Inside a tiny drone motor, two ball bearings of 1.5 × 4 × 2 mm sit in one straight bore. Something must hold them apart.

- Bore: 4.02 mm across. The lower bearing rests on a shoulder that is open to 3.3 mm and so touches its outer ring only.
- Facing sides of the two bearings: 2.7 mm apart.
- A 1.5 mm shaft turns through the middle at up to 42,000 rpm with both inner rings. Neither they nor the shields may be touched.
- The propeller's pull, 0.7 N at most, passes from the lower outer ring to the upper one through this part.
- The bearings are fixed with retaining compound, which needs a film's room.
- -10 to 40 °C.
- Four motors a drone, one each: 4,000,000 a year.

At four million a year this is work for bar automatics, so I choose free-cutting brass: drilled, turned and parted off in one go, then tumbled to take off the burrs.

It is a plain tube 2.7 mm long. The bore is 3.3 mm, the same as the shoulder under the lower bearing, so shoulder and spacer both touch that bearing on its outer ring only. The outside is 3.95 mm, which leaves 0.07 mm on the diameter for sliding in and for the retaining compound.

The wall is then 0.325 mm, with 3.7 mm² of section. The propeller's 0.7 N presses on it with 0.2 MPa, so strength plays no part. What matters is that the ends are square, because they set how true the two bearings stand to each other.

The model, in CadQuery:

```python
"""Bearing spacer."""

import cadquery as cq

BEARING_D, BEARING_W, BEARING_Z, TUBE_TOP, SHOULDER_D = 4, 2, 11, 17.7, 3.3  # 681X ZZ, 1.5 x 4 x 2
SPACER_D = BEARING_D - 0.05
outer = SPACER_D
inner = SHOULDER_D
z0 = BEARING_Z + BEARING_W
z1 = TUBE_TOP - BEARING_W

ring = (
    cq.Workplane("XY")
    .workplane(offset=z0)
    .circle(outer / 2)
    .circle(inner / 2)
    .extrude(z1 - z0)
)

result = ring
```
